- Right side wall of a powered ankle prosthesis. It carries a motor and three shaft ends.
- Datum: motor axis; x forward, y up, z outward from the product's middle.
- Motor: 87 mm across, base 40 mm with its face at z 55, rotor inward, four M3 on a 32 mm circle. A disc outside, with a 23 mm spigot centred at x 1.5, turns it ±25° to tension a belt.
- Countershaft (16, −63.3): bearing 22 × 10 from z 23.5, 1.2 kN. A 59 mm belt loop runs round it up to z 25.9, on a pulley whose rim is 51 mm inside and ends at z 26.1.
- Crank (−36.5, −63.3): separate bearing carrier, 42 mm spigot, 3.1 kN. Its four M3 screws stand on a 20 mm square round the countershaft.
- Ankle (−4, −104): flanged bush, 17 mm outside, 9 long, 2.9 kN. A cap outside is held by two M2 at y −99, 19 mm before and behind it. The foot's stops strike upward at y −104, 19 to 26 mm before and behind it.
- Frame core: face at z 27, x −68 to 50, top y 47; M3 screws and 4 mm dowels.
- Sweat, indoors. 5 a year.

Three shafts and a motor must stay in line, so the bores that locate them are milled in one piece of 7075-T6, which is then anodised. Five a year would not repay a casting tool.

The wall is 5 mm thick. The drum is bored 89 mm for the 87 mm motor: of the 1 mm gap all round, tensioning uses 1.5 × sin 25° = 0.63 mm. Its skin is 1.5 mm round the side and 1.8 mm at the end. The motor's screws clamp a 2 mm seat between base and disc, through curved slots that allow the ±25°. A notch at the rear lets leads out and air in.

The ankle lug is 9.5 mm thick, with 9 mm of metal round the bush, or 6 mm where the belt's recess cuts in. Flat shoulders reach 26 mm out on both sides to take the foot's stops. A 61 mm recess clears the belt. The countershaft seat is 22.01 mm, so the bearing slides and the side lifts off for a new belt. This and the other fits are sizes after anodising: a 10 µm film closes a bore by up to 0.01 mm, all of that play, so the bores are cut wider by as much as the film takes.

The model, in CadQuery:

```python
"""Right housing."""

import math
import cadquery as cq

LEAD_IN = 0.5
SMALL_LEAD_IN = 0.3
SEAT_PLAY = 0.01
SLIP = 0.03
CLEAR = {2: 2.4, 2.5: 2.9, 3: 3.4, 4: 4.5, 5: 5.5, 6: 6.6, 8: 9}
ANKLE = (-4, -104)
COUNTER = (16, -63.3)  # countershaft, in the middle of the carrier's four screws
ECCENTRIC = (1.5, 0)
ECCENTRIC_D = 23
SWING = 25
SWING_SLOT = 3.6
MODULE = 1.25
GEAR_TEETH = 12
SECTOR_TEETH = 72
CRANK = (COUNTER[0] - MODULE * (GEAR_TEETH + SECTOR_TEETH) / 2, COUNTER[1])
COUNTER_BEARING = (10, 22, 10)
ANKLE_BUSH = (15, 17, 9)
BUSH_LEAD_IN = 1
COUNTERBORE = 6
FRONT, BACK, TOP, BOTTOM, BROW_R, SLOPE_X, LEAN = 50, -68, 47, -94, 34, -27, 40
BOSS_FACE, CORE_HALF, SIDE_FACE, LUG_FACE, RIB_FACE, DRUM_FACE = 23.5, 27, 32, 33, 37, 55
DRUM_D, DRUM_BORE, DRUM_EDGE = 92, 89, 1.5
DRUM_SKIN, DRUM_SEAT_D, DRUM_SEAT_T, BASE_ROOM_D = 1.8, 46, 2, 41.6
LUG_R, LUG_SHOULDER, COUNTER_BOSS_R, PULLEY_ROOM_D = 17.5, 26, 17.5, 61
RIB = [(46, -93), (46, -83), (30, -83), (-16, -89), (-16, -93, 0)]
NOTCH, NOTCH_SIZE, NOTCH_R = (-45.5, -5.5), (29, 43), 9
RIB_HOLE = (30, -88)
FRAME_SCREWS = [(31, 38.5), (-29, 40.5), (-64.5, 5), (-64.5, -35), (44.5, -42.5), (41.5, -88)]
DOWELS = [(38.5, 30), (-63, -25)]
DOWEL_D = 4
SPIGOT_D = 42
ARM_SQUARE = 20
ANKLE_CAP_SCREW = (5, 19)
BASE_PCD = 32
MOTOR_FACE, SEAT_FACE = DRUM_FACE, DRUM_FACE + DRUM_SEAT_T


def polar(r, degrees, about=(0, 0)):
    return (about[0] + r * math.cos(math.radians(degrees)), about[1] + r * math.sin(math.radians(degrees)))


def bearing_of(a, b):
    return math.degrees(math.atan2(b[1] - a[1], b[0] - a[0]))


def square_of(side, about=(0, 0)):
    return [(about[0] + i * side / 2, about[1] + j * side / 2) for i in (-1, 1) for j in (-1, 1)]


def ring_of(d, start=45, count=4):
    return [polar(d / 2, start + k * 360 / count) for k in range(count)]


SLOPE_END = TOP - (SLOPE_X - BACK) * math.tan(math.radians(LEAN))
ARM_SCREWS = square_of(ARM_SQUARE, COUNTER)
ANKLE_CAP_SCREWS = [(ANKLE_CAP_SCREW[0], s * ANKLE_CAP_SCREW[1]) for s in (-1, 1)]
LUG_SCREWS = [(ANKLE[0] + y, ANKLE[1] + x) for x, y in ANKLE_CAP_SCREWS]


def rods(points, d, z0, z1):
    return cq.Workplane("XY", origin=(0, 0, z0)).pushPoints(points).circle(d / 2).extrude(z1 - z0)


def block(x0, x1, y0, y1, z0, z1):
    centre = ((x0 + x1) / 2, (y0 + y1) / 2, (z0 + z1) / 2)
    return cq.Workplane("XY", origin=centre).box(x1 - x0, y1 - y0, z1 - z0)


def sinks(points, d, z, way, size=LEAD_IN):
    """A 90 degree lead-in or countersink round holes of diameter d, in the face at z that looks that way (1 or -1)."""
    cone = cq.Solid.makeCone(d / 2, d / 2 + size, size, cq.Vector(0, 0, z - way * size), cq.Vector(0, 0, way))
    return cq.Workplane("XY").pushPoints(points).eachpoint(cone)


def raised(sketch, z0, z1):
    return cq.Workplane("XY", origin=(0, 0, z0)).placeSketch(sketch).extrude(z1 - z0)


def rounded(points, radius):
    """A polygon with round corners; a third number in a point is that corner's own radius."""
    outline = cq.Sketch().polygon([p[:2] for p in [*points, points[0]]])
    for p in points:
        if r := p[2] if len(p) > 2 else radius:
            corner = cq.selectors.NearestToPointSelector((p[0], p[1], 0))
            outline = outline.reset().vertices(corner).fillet(r)
    return outline.reset()


def plate(length, width, radius, at=(0, 0)):
    return cq.Sketch().push([at]).rect(length, width).reset().vertices().fillet(radius).reset()


def frame_corners():
    return [(FRONT, BOTTOM, 4), (FRONT, TOP, BROW_R), (SLOPE_X, TOP, 10), (BACK, SLOPE_END, 10)]


def lug(z0, z1):
    ax, ay = ANKLE
    return (
        raised(plate(2 * LUG_SHOULDER, 11, 1, (ax, ay + 5.5)), z0, z1)
        .union(rods([ANKLE], 2 * LUG_R, z0, z1))
        .edges("|Z")
        .filter(lambda e: abs(abs(e.Center().x - ax) - LUG_R) < 0.01 and abs(e.Center().y - ay) < 0.01)
        .fillet(1.5)
    )


def swing_slots(z0, z1):
    """The paths of a motor's four screws about the eccentric."""
    slots = cq.Workplane("XY", origin=(0, 0, z0))
    w = SWING_SLOT / 2
    for screw in ring_of(BASE_PCD):
        r, middle = math.dist(ECCENTRIC, screw), bearing_of(ECCENTRIC, screw)
        start, end = middle - SWING, middle + SWING
        slots = (
            slots.moveTo(*polar(r + w, start, ECCENTRIC))
            .threePointArc(polar(r + w, middle, ECCENTRIC), polar(r + w, end, ECCENTRIC))
            .threePointArc(polar(w, end + 90, polar(r, end, ECCENTRIC)), polar(r - w, end, ECCENTRIC))
            .threePointArc(polar(r - w, middle, ECCENTRIC), polar(r - w, start, ECCENTRIC))
            .threePointArc(polar(w, start - 90, polar(r, start, ECCENTRIC)), polar(r + w, start, ECCENTRIC))
            .close()
        )
    return slots.extrude(z1 - z0)


def make_right_housing():
    seat = COUNTER_BEARING[1] + SEAT_PLAY
    ax = ANKLE[0]
    lug_step = lug(SIDE_FACE, LUG_FACE).intersect(
        block(ax - 30, ax + 30, BOTTOM - 39, BOTTOM + 1, SIDE_FACE, LUG_FACE)
    )
    return (
        raised(rounded([*frame_corners(), (BACK, BOTTOM, 30)], 0), CORE_HALF, SIDE_FACE)
        .union(rods([(0, 0)], DRUM_D, SIDE_FACE, DRUM_FACE))
        .faces(">Z").edges().fillet(DRUM_EDGE)
        .union(rods([(0, 0)], DRUM_SEAT_D, DRUM_FACE, SEAT_FACE))  # the motor's seat, between its base and the disc
        .union(lug(BOSS_FACE, SIDE_FACE))
        .cut(rods([COUNTER], PULLEY_ROOM_D, BOSS_FACE, CORE_HALF))
        .union(lug_step)
        .union(block(ax, ax + LUG_SHOULDER, BOTTOM, BOTTOM + 1, SIDE_FACE, LUG_FACE))
        .union(rods([COUNTER], 2 * COUNTER_BOSS_R, BOSS_FACE, CORE_HALF))
        .union(raised(rounded(RIB, 1.5), SIDE_FACE, RIB_FACE))
        .cut(rods([(0, 0)], DRUM_BORE, CORE_HALF, DRUM_FACE - DRUM_SKIN))
        .cut(rods([(0, 0)], BASE_ROOM_D, CORE_HALF, MOTOR_FACE))
        .cut(raised(plate(*NOTCH_SIZE, NOTCH_R, NOTCH), CORE_HALF, DRUM_FACE))  # lets the motor's leads out and air in
        .cut(rods([ECCENTRIC], ECCENTRIC_D, MOTOR_FACE, SEAT_FACE))
        .cut(sinks([ECCENTRIC], ECCENTRIC_D, SEAT_FACE, 1, SMALL_LEAD_IN))
        .cut(swing_slots(MOTOR_FACE, SEAT_FACE))
        .cut(rods([CRANK], SPIGOT_D, CORE_HALF, SIDE_FACE))
        .cut(sinks([CRANK], SPIGOT_D, SIDE_FACE, 1))
        .cut(rods([COUNTER], seat, BOSS_FACE, SIDE_FACE))
        .cut(sinks([COUNTER], seat, BOSS_FACE, -1))
        .cut(rods([ANKLE], ANKLE_BUSH[1], BOSS_FACE, LUG_FACE))
        .cut(sinks([ANKLE], ANKLE_BUSH[1], BOSS_FACE, -1, BUSH_LEAD_IN))
        .cut(rods([RIB_HOLE], 3, CORE_HALF, RIB_FACE))
        .cut(rods(ARM_SCREWS, 3, BOSS_FACE, SIDE_FACE))
        .cut(rods(LUG_SCREWS, 2, BOSS_FACE, LUG_FACE))
        .cut(rods(FRAME_SCREWS, CLEAR[3], CORE_HALF, RIB_FACE))
        .cut(rods(FRAME_SCREWS[-1:], COUNTERBORE, SIDE_FACE, RIB_FACE))
        .cut(rods(DOWELS, DOWEL_D + SLIP, CORE_HALF, SIDE_FACE))
        .cut(sinks(DOWELS, DOWEL_D + SLIP, CORE_HALF, -1, SMALL_LEAD_IN))
    )


result = make_right_housing()
```
